This shaft stores and releases the closing energy of a circuit breaker: two cranks on it stretch springs, and a cam between them drives the contacts. Measured from the first crank's outer face, the cranks occupy 0 to 15 and 158 to 173 mm, the bearings 16.7 to 46.7 and 136.3 to 156.3 mm, and the cam 95 to 105 mm; the cranks, the cam and the bearings' hardened sleeves have hexagon bores 19.05 mm across flats, and a 6 mm pin crosses each crank at mid-thickness, square to its arm. Each spring pulls with up to 725 N, 28 mm outside its crank, and the cam's roller pushes back with an estimated 5,000 N, to be tested. The shaft is threaded lengthwise through its parts from outside, by a 36 mm hole in the frame; 1,000 are needed a year.

Bending decides the strength. Between bearings 114.6 mm apart, the roller's 5,000 N makes 5,000 × 68.3 × 46.3 / 114.6 = 138 N m, and the overhung springs add about 41 N m. On a 19 mm hexagon, with 714 mm³ at its corners, that is 250 MPa, which C45 bar bears.

A hexagon along the whole length drives cranks, cam and sleeves without keys and fixes their angles. The bar is sawn to 173 mm, then its flats are ground from 20 to 19 mm: drawn bar varies by more than the 0.05 mm of play in the bores, and more slack would let the parts knock as the springs let go.

Both ends taper over 3.5 mm, so that the shaft finds its way into one bore after another. A 6 mm hole through the flats, 7.5 mm from each end, takes the crank's pin. These holes lie outside the bearings, away from the highest bending. The surface is blackened.

The part in FreeCAD (millimetres):

```python
"""Cam shaft."""

from math import cos, radians, sin, tan
import FreeCAD as App
import Part
from FreeCAD import Vector

CAM_AF = 19
CAM_ENDS = (-201, -28)
CRANK_T = 15


def lathe(*corners):
    """Revolves the half section (r, z) about z."""
    points = [Vector(r, 0, z) for r, z in corners]
    section = Part.Face(Part.makePolygon(points + points[:1]))
    return section.revolve(Vector(0, 0, 0), Vector(0, 0, 1), 360)


def drill(part, d, depth, way, *mouths):
    """Holes in the part at hand, from each mouth along way."""
    for mouth in mouths:
        part = part.cut(Part.makeCylinder(d / 2, depth, Vector(*mouth), way))
    return part


Y = Vector(0, 1, 0)


def lead_ins(part, flats, z0, z1, length):
    """Tapers both ends of the hexagon at hand by 30 degrees, so that it finds its way through cranks, cam and sleeves."""
    corner = flats / 2 / cos(radians(30)) + 0.1
    end = corner - length * tan(radians(30))
    return part.common(
        lathe((0, z0), (end, z0), (corner, z0 + length), (corner, z1 - length), (end, z1), (0, z1))
    )


length = CAM_ENDS[1] - CAM_ENDS[0]
radius = CAM_AF / 2 / cos(radians(30))
corners = [Vector(radius * cos(radians(a)), radius * sin(radians(a)), 0) for a in range(0, 360, 60)]
hexagon = Part.Face(Part.makePolygon(corners + corners[:1]))
shaft = hexagon.extrude(Vector(0, 0, length))
shaft = lead_ins(shaft, CAM_AF, 0, length, 3.5)
shaft = drill(shaft, 6, CAM_AF, Y, *[(0, -CAM_AF / 2, z) for z in (CRANK_T / 2, length - CRANK_T / 2)])

result = shaft
Part.show(result)
```
